In a toy blaster, marshmallows (12 to 14 mm across, 11 to 15 long) arrive in a row at y = 45 and must drop singly to the pump's axis, y = 0, to be shot forward by air at up to 100 kPa. This part forms that path and the muzzle. Distances x run back from the shell's nose.

A plate closes its rear at x = 37.3, with a step in to 36.5. A 12 mm ram on the axis works between x = 36.5 and 22.5; its 3 mm side pin runs at y = 8, out to z = 11.2, on an arm that reaches 5.2 mm ahead of the ram's face between z = 5.85 and 7.85. A 1.6 mm gate slides 12 mm down the front wall, its rear face at x = 17.3; its finger, 10.2 mm wide with a 2.6 mm central slot, reaches x = 31.4. A 1.6 mm cheek on the gate's side, out to z = 9.65, runs back to x = 36 and goes down to y = -7.3; the ram's pin works the gate through a slot in it.

An accessory barrel fits a 27.5 mm spigot with its mouth at x = -5.5, a 24 x 2 mm O-ring at x = -2.2, and a 3 mm pin on top at x = 3.5, tip at y = 16.5. Above y = 30 the shell is 24 mm wide inside. Yearly need: 50,000.

A marshmallow that tumbles must not wedge. The chute is 20.2 mm wide and runs from x = 15.5 to the plate's step, which leaves 19.2 mm behind the gate; a 13 mm one measures 18.4 mm over sharp corners. The largest, 14 by 15 mm, measures 20.5 mm so, and 18.9 mm with its edges rounded by 2 mm. That clears the length behind the gate by 0.3 mm, but the gate's cheek leaves only 18.1 mm of the width: one that lies askew there must give by 0.8 mm or it sticks. With the ram back, its pin's arm leaves only 16 mm over the last 5.2 mm before the plate's step, and there it must give by up to 2.9 mm. Both have to be tried.

Two rails about 11 mm apart carry the leading marshmallow, since the smallest is 12 mm. A 1.2 mm fin in the roof stops it at x = 21. The gate's finger then reaches 10.4 mm past the stop, less than the shortest marshmallow, so it takes only one.

At the foot a funnel narrows from 15.6 mm to an 11.5 mm choke, narrower than the smallest marshmallow, so that its soft body seals there. One only 11 mm long just reaches it, and has to be tried. The throat beyond is 13 mm.

I mould it in food-grade ABS, parted along the bore. One slide cores mouth and throat, the other chute and funnel, and they meet at the choke. The chute's walls are 1.6 mm, with a small ridge on the rear edge for ultrasonic welding to the plate.

The part in FreeCAD (millimetres):

```python
"""Breech front. The drop chute, with funnel, throat and outlet spigot at its foot. The choke squeezes a marshmallow of 12 to 14 mm, which seals there until the air frees it."""

import FreeCAD as App
import Part
from FreeCAD import Vector
from math import acos, cos, radians, sin, sqrt, tan

WALL, DRAFT, CORE_DRAFT, PLAY, ROOT_R = 2, 1, 0.6, 0.2, 0.6
OUTLET_GROOVE = (24.4, 2.7)
GROOVE_LEAN = 0.15
OUTLET_X, OUTLET_D, MOUTH_D, OUTLET_EDGE_R, OUTLET_RING_X = -5.5, 27.5, 21, 1.2, -2.2
PIN_X, PIN_D, PIN_TOP = 3.5, 3, 16.5  # this pin and the outlet's ring are for a twist-on barrel
THROAT_X, THROAT_D, CHOKE_X, CHOKE_D, FUNNEL_D, BARREL_D, FLARE_L = 5.5, 13, 11.5, 11.5, 15.6, 18, 1.5
CHUTE_X, CHUTE_L, CHUTE_W = 15.5, 21, 20.2  # longer and wider than a 13 mm marshmallow's diagonal
CHUTE_FOOT, CHUTE_TOP, CHUTE_WALL = 2, 43.5, 1.6
RAIL_Y, RAIL_T, RAIL_GAP = 38.6, 1.2, 11.2  # two rails carry the leading marshmallow across the chute
FIN_X, FIN_FOOT, FIN_Y, FIN_TAIL_Y = 21, 40.5, 51.2, 53  # a fin in the chute's roof stops that one short of the gate's stem, and keeps the next down as the gate rises
STEP = 0.8
RIDGE = 0.3
CHUTE_FRONT, CHUTE_BACK = CHUTE_X - WALL, CHUTE_X + CHUTE_L
PLATE_X = CHUTE_BACK + STEP
GATE_T = 1.6
GATE_DROP = 12
FINGER_L = 10.4
CAM_Y = 8
CAM_PIN = 3
CAM_GROOVE = 1.5
FINGER_X = FIN_X + FINGER_L


def turned(*outline):
    """Revolves an outline about the x axis; its corners are (x, diameter) or (x, diameter, corner radius)."""
    points = [Vector(x, d / 2, 0) for x, d, *_ in outline]
    section, last = [], points[0]
    for i in range(1, len(points)):
        corner = points[i]
        if len(outline[i]) == 3:
            radius = outline[i][2]
            back = (points[i - 1] - corner).normalize()
            ahead = (points[i + 1] - corner).normalize()
            half_angle = back.getAngle(ahead) / 2
            start = corner + back * (radius / tan(half_angle))
            end = corner + ahead * (radius / tan(half_angle))
            middle = corner + (back + ahead).normalize() * (radius / sin(half_angle) - radius)
            section += [Part.LineSegment(last, start), Part.Arc(start, middle, end)]
            last = end
        else:
            section.append(Part.LineSegment(last, corner))
            last = corner
    section.append(Part.LineSegment(last, points[0]))
    face = Part.Face(Part.Wire([curve.toShape() for curve in section]))
    return face.revolve(Vector(0, 0, 0), Vector(1, 0, 0), 360)


def groove(x, size, outside):
    """The four corners of an O-ring's groove."""
    root, width = size
    return [(x - width / 2, outside), (x - width / 2 + GROOVE_LEAN, root), (x + width / 2 - GROOVE_LEAN, root), (x + width / 2, outside)]


def taper(length, angle=CORE_DRAFT):
    """What a diameter gains by its draft."""
    return 2 * length * tan(radians(angle))


def breech_outline(x, grow=0):
    """The chute's outside at x, with a box at its foot for the gate's cheek and the ram's pin."""
    half = CHUTE_W / 2 + CHUTE_WALL
    side, bottom, top = half + CAM_GROOVE, CHUTE_FOOT - half, CAM_Y + CAM_PIN
    lean = radians(DRAFT)
    r, corner_r = half + grow, WALL + grow
    # the box's bottom leaves the chute's round foot here
    angle = lean + acos((half * cos(lean) + grow) / r)
    start = Vector(x, CHUTE_FOOT - r * cos(angle), r * sin(angle))
    # centre of the box's rounded corner
    corner_z = side - WALL
    corner_y = bottom + corner_z * tan(lean) + WALL / cos(lean)
    slope = top + side + sqrt(2) * grow  # y + z along the box's 45 degree top
    middle = radians(135) - lean / 2
    corner_start = Vector(x, corner_y - corner_r * cos(lean), corner_z + corner_r * sin(lean))
    corner_middle = Vector(x, corner_y + corner_r * cos(middle), corner_z + corner_r * sin(middle))
    corner_end = Vector(x, corner_y, corner_z + corner_r)
    box_top = Vector(x, slope - side - grow, side + grow)
    box_root = Vector(x, slope - r, r)
    roof_start, roof_end = Vector(x, CHUTE_TOP, r), Vector(x, CHUTE_TOP, -r)
    foot = Vector(x, CHUTE_FOOT, -r)
    curves = [
        Part.LineSegment(start, corner_start),
        Part.Arc(corner_start, corner_middle, corner_end),
        Part.LineSegment(corner_end, box_top),
        Part.LineSegment(box_top, box_root),
        Part.LineSegment(box_root, roof_start),
        Part.Arc(roof_start, Vector(x, CHUTE_TOP + r, 0), roof_end),
        Part.LineSegment(roof_end, foot),
        Part.Arc(foot, Vector(x, CHUTE_FOOT - r, 0), start),
    ]
    return Part.Wire([curve.toShape() for curve in curves])


def loft(*wires):
    return Part.makeLoft(list(wires), True, True)


def slot(x, y, z, length, width, angle=0):
    r, end = width / 2, (length - width) / 2
    a, b = Vector(0, -end, r), Vector(0, end, r)
    c, d = Vector(0, end, -r), Vector(0, -end, -r)
    curves = [
        Part.LineSegment(a, b),
        Part.Arc(b, Vector(0, end + r, 0), c),
        Part.LineSegment(c, d),
        Part.Arc(d, Vector(0, -end - r, 0), a),
    ]
    wire = Part.Wire([curve.toShape() for curve in curves])
    wire.Placement = App.Placement(Vector(x, y, z), App.Rotation(Vector(1, 0, 0), angle))
    return wire


def rectangle(x, y, z, length, depth):
    l, d = length / 2, depth / 2
    return Part.makePolygon([
        Vector(x, y - l, z - d), Vector(x, y + l, z - d), Vector(x, y + l, z + d), Vector(x, y - l, z + d), Vector(x, y - l, z - d)
    ])


def drafted_slot(y, z, length, width, gain, angle=0):
    """A slot from the weld to the chute's floor, where it has gained this much in size."""
    return loft(slot(wall_end, y, z, length, width, angle), slot(CHUTE_X, y, z, length + gain, width + gain, angle))


half, wall_end, pin = CHUTE_W / 2 + CHUTE_WALL, PLATE_X - RIDGE, CAM_PIN + 4 * PLAY
core_gain = taper(wall_end - CHUTE_X)

breech = loft(breech_outline(wall_end), breech_outline(CHUTE_FRONT, -taper(wall_end - CHUTE_FRONT) / 2))

# energy director, drawn before the weld melts it flat
ridge_lean = taper(RIDGE, 40) / 2
outer, inner = RIDGE - CHUTE_WALL / 2, -RIDGE - CHUTE_WALL / 2
ridge = loft(breech_outline(wall_end, outer), breech_outline(PLATE_X, outer - ridge_lean)).cut(
    loft(breech_outline(wall_end, inner), breech_outline(PLATE_X, inner + ridge_lean))
)
breech = breech.fuse(ridge)

# draft on the front wall
front_points = [
    Vector(x, -2 * CHUTE_TOP, z)
    for x, z in (
        (CHUTE_FRONT, 0),
        (CHUTE_FRONT + taper(half, DRAFT), 2 * half),
        (0, 0),
        (CHUTE_FRONT + taper(half, DRAFT), -2 * half),
    )
]
front = Part.Face(Part.makePolygon(front_points + front_points[:1])).extrude(Vector(0, 4 * CHUTE_TOP, 0))
breech = breech.cut(front)

breech = breech.fuse(
    turned((OUTLET_X, 0), (OUTLET_X, OUTLET_D, OUTLET_EDGE_R), *groove(OUTLET_RING_X, OUTLET_GROOVE, OUTLET_D),
           (THROAT_X, OUTLET_D), (THROAT_X + FLARE_L, BARREL_D, ROOT_R), (CHUTE_X, BARREL_D), (CHUTE_X, 0))
)

barrel_pin = Part.makeCylinder(PIN_D / 2, PIN_TOP - MOUTH_D / 2, Vector(PIN_X, MOUTH_D / 2, 0), Vector(0, 1, 0))
pin_end = max(barrel_pin.Faces, key=lambda face: face.CenterOfMass.y)
barrel_pin = barrel_pin.makeFillet(PIN_D / 3, pin_end.Edges)
breech = breech.fuse(barrel_pin)

chute = drafted_slot((CHUTE_FOOT + CHUTE_TOP) / 2, 0, CHUTE_TOP - CHUTE_FOOT + CHUTE_W, CHUTE_W, -core_gain)
for side in (1, -1):
    chute = chute.cut(drafted_slot(RAIL_Y, side * (RAIL_GAP + CHUTE_W) / 2, CHUTE_W, RAIL_T, core_gain, 90))
chute = chute.cut(drafted_slot(FIN_FOOT + CHUTE_W / 2, 0, CHUTE_W, RAIL_T, core_gain))
breech = breech.cut(chute)

# the fin's stop, its underside over the finger, and its lead-in
fin_points = [
    Vector(x, y, -RAIL_T)
    for x, y in (
        (FIN_X, RAIL_Y),
        (wall_end, RAIL_Y),
        (wall_end, FIN_TAIL_Y),
        (FINGER_X, FIN_Y),
        (FIN_X, FIN_Y - taper(FINGER_L) / 2),
    )
]
fin_relief = Part.Face(Part.makePolygon(fin_points + fin_points[:1])).extrude(Vector(0, 0, 2 * RAIL_T))
breech = breech.cut(fin_relief)

# a slit for the gate's cheek, a groove for the ram's pin
slit_l, slit_t = GATE_DROP + pin, GATE_T + 1
for length, depth, y, z in (
    (slit_l, slit_t, CAM_Y - slit_l / 2, (CHUTE_W - slit_t) / 2),
    (pin, 2 * CAM_GROOVE, CAM_Y, CHUTE_W / 2),
):
    breech = breech.cut(
        loft(rectangle(wall_end, y, z, length, depth), rectangle(CHUTE_X, y, z, length - core_gain, depth - core_gain))
    )

breech = breech.cut(
    turned((OUTLET_X, 0), (OUTLET_X, MOUTH_D), (THROAT_X - FLARE_L, MOUTH_D - 2 * PLAY, ROOT_R), (THROAT_X, THROAT_D + PLAY), (CHOKE_X - 1, THROAT_D),
           (CHOKE_X, CHOKE_D), (CHUTE_X, FUNNEL_D), (CHUTE_X, 0))
)

result = breech.removeSplitter()
Part.show(result)
```
